Job: shut the open side of a gear guard on a water cannon's swivel, so that grit stays out of the gears.

- The guard is a flat aluminium housing. Its rim follows a 75 mm radius round the swivel's axis and a 37.5 mm radius round a pinion 82 mm to one side.
- The guard has M3 threads at (68, 42), (68, −42) and (−78, 0) mm from the axis, the pinion lying along +x. At the last one the rim bulges out.
- A fixed column, 102 mm across, passes through the middle while the guard turns round it. A rubber wiper ring, 120 mm outside and 1.5 mm thick, has to be carried against the column.
- The column's end is free until the ring gear is screwed on.
- Between guard and the next fitting there are 4 mm.
- Spray and dirt, no load; 60 a year.

There is no load and only 4 mm of room, so a flat sheet is enough: 1.9 mm S235, laser-cut, tumbled and powder-coated. With the 1.5 mm wiper it takes 3.4 mm, and at the screws, whose button heads are 1.65 mm high, 3.55 mm.

The outline repeats the guard's rim, including a 5 mm radius nose round the third screw, so it seals on the whole rim and nothing sticks out to catch a cable. Flange sealant fills the joint.

The centre hole is 105 mm. That leaves 1.5 mm all round the column, so sheet and column never rub, and the wiper closes the gap. It also leaves a ledge 7.5 mm wide on which the wiper is glued.

I keep the ring in one piece. It slips over the column before the ring gear goes on, which avoids a split and its leak. Three 3.4 mm holes take the M3 screws. These must have button heads (ISO 7380): a cap head is 3 mm high, would stand 4.9 mm off the guard and would strike the next fitting.

The part in CadQuery (millimetres):

```python
"""Mesh cover."""

import math
import cadquery as cq

T2 = 1.9
CLEAR = {3: 3.4, 4: 4.5, 5: 5.5, 6: 6.6, 8: 9, 10: 11, 12: 13.5, 16: 16.5}

COLUMN_D = 102
SWIVEL = (2, 14, 68)
PINION_AT = SWIVEL[0] * (SWIVEL[1] + SWIVEL[2]) / 2
GUARD_R = 75
LOBE_R = 37.5
MESH_SCREWS = [(68, -42), (68, 42), (-78, 0)]


def belt(circles):
    """An outline that runs anticlockwise round circles (u, v, r), like a belt round its wheels."""
    ways = [
        math.degrees(math.atan2(b[1] - a[1], b[0] - a[0]) - math.acos((a[2] - b[2]) / math.dist(a[:2], b[:2])))
        for a, b in zip(circles, circles[1:] + circles[:1])
    ]

    def rim(c, way):
        return c[0] + c[2] * math.cos(math.radians(way)), c[1] + c[2] * math.sin(math.radians(way))

    outline = cq.Workplane("XY").moveTo(*rim(circles[0], ways[-1]))
    for k, c in enumerate(circles):
        middle = ways[k - 1] + (ways[k] - ways[k - 1]) % 360 / 2
        outline = outline.threePointArc(rim(c, middle), rim(c, ways[k]))
        if k < len(circles) - 1:
            outline = outline.lineTo(*rim(circles[k + 1], ways[k]))
    return outline.close()


result = (
    belt([(PINION_AT, 0, LOBE_R), (0, 0, GUARD_R), (*MESH_SCREWS[2], 5), (0, 0, GUARD_R)])
    .extrude(T2)
    .faces(">Z")
    .workplane(origin=(0, 0, T2))
    .hole(COLUMN_D + 3)
    .pushPoints(MESH_SCREWS)
    .hole(CLEAR[3])
)
```
